This plate is the backbone of a small racing quadcopter: arms and electronics sit on it, and the battery is strapped beneath. Positions are in mm from its centre, x across and y lengthwise.

- Four arms lie on its top face. Each is held by M3 screws from below at (±19.75, ±29) and (±12.06, ±22.61). The outer ones also hold standoffs.
- The circuit boards stand on M3 screws from below at (±15.25, ±15.25).
- A 180 g soft-cased pack is strapped against two 2 mm rubber pads glued to the underside. Nothing may press into it.
- A 20 mm strap crosses in the x direction, centred on y = 0, and passes through the plate on both sides.
- Each arm brings 11 N of upward thrust, acting at (±74.25, ±74.25).
- Stiffness matters more than strength, and every gram counts.
- Outdoor use, dry. Quantity: 1,000 a year.

The underside must be flat for the pack, so all twelve M3 holes are countersunk to 6 mm from below. The sinks are 1.4 mm deep, which leaves 2.6 mm of straight hole in a 4 mm plate.

I mill it from 7075-T6. The weakest section crosses the plate at y = 0, where the window and the two strap slots leave 19 mm of width. Two arms at one end bring 22 N at 74 mm from there, which gives 32 MPa, so strength is ample. Stiffness keeps the thickness: at 3 mm the plate would bend 2.4 times as far.

The strap passes through two 22 x 3 mm slots at x = ±11. Between them a 13 x 22 mm window saves 3 g and leaves 3 mm webs beside the slots. The plate is 38 mm wide at the waist and widens to just under 50 mm at the ends, to reach under the standoffs. Two short prongs stand out at the front.

CAD program (CadQuery, mm):

```python
"""Bottom plate."""

import math
import cadquery as cq

WHEELBASE = 210
MOTOR_XY = WHEELBASE / 2 / math.sqrt(2)
THICK = 4
POST_X = 19.75
POST_Y = 29
M3_HOLE = 3.2
ARM_ANGLE = math.degrees(math.atan2(MOTOR_XY - POST_Y, MOTOR_XY - POST_X))
ROOT_PITCH = 10  # standoff screw to the arm's inner screw
ROOT_X = POST_X - ROOT_PITCH * math.cos(math.radians(ARM_ANGLE))
ROOT_Y = POST_Y - ROOT_PITCH * math.sin(math.radians(ARM_ANGLE))
WINDOW, WINDOW_R = (13, 22), 4  # lightening window under the stack
PACK_SLOT, PACK_SLOT_X = (3, 22), 11  # for the pack's strap
SINK_D = 6
BOTTOM_HALF = [(7.7, -30, 8), (10, -39.5, 1.4), (12.8, -39.5, 1.4), (15, -34, 2.5), (24.8, -34, 5), (24.8, -26, 5), (19, -20, 8),
               (19, 20, 8), (24.8, 26, 5), (24.8, 34, 5), (16, 34, 5), (12, 30.5, 3)]
STACK = 30.5
ROTORS = {"front right": (-1, -1, 1, 43, 5), "front left": (1, -1, -1, 197, 2), "rear left": (1, 1, 1, 71, 10), "rear right": (-1, 1, -1, 253, -1)}


def outline(corners):
    """A closed sketch through (x, y, corner radius)."""
    points = [c[:2] for c in corners]
    sketch = cq.Sketch().polygon(points + points[:1])
    for x, y, r in corners:
        if r:
            sketch = sketch.reset().vertices(cq.selectors.NearestToPointSelector((x, y, 0))).fillet(r)
    return sketch.reset()


def mirrored(corners):
    return [(-x, y, r) for x, y, r in reversed(corners)]


def four(x, y):
    return [(sx * x, sy * y) for sx, sy, *_ in ROTORS.values()]


BOTTOM_HOLES = four(POST_X, POST_Y) + four(ROOT_X, ROOT_Y) + four(STACK / 2, STACK / 2)

window = cq.Sketch().rect(*WINDOW).vertices().fillet(WINDOW_R).reset()
pack_slots = (
    cq.Sketch()
    .rarray(2 * PACK_SLOT_X, 1, 2, 1)
    .rect(*PACK_SLOT)
    .reset()
    .vertices()
    .fillet(1.3)
    .reset()
)

plate = (
    cq.Workplane("XY")
    .placeSketch(outline(BOTTOM_HALF + mirrored(BOTTOM_HALF)))
    .extrude(THICK)
    .cut(cq.Workplane("XY").placeSketch(window).extrude(THICK))
    .cut(cq.Workplane("XY").placeSketch(pack_slots).extrude(THICK))
    .faces("<Z")
    .workplane(origin=(0, 0, 0))
    .pushPoints(BOTTOM_HOLES)
    .cskHole(M3_HOLE, SINK_D, 90)
)

result = plate
```
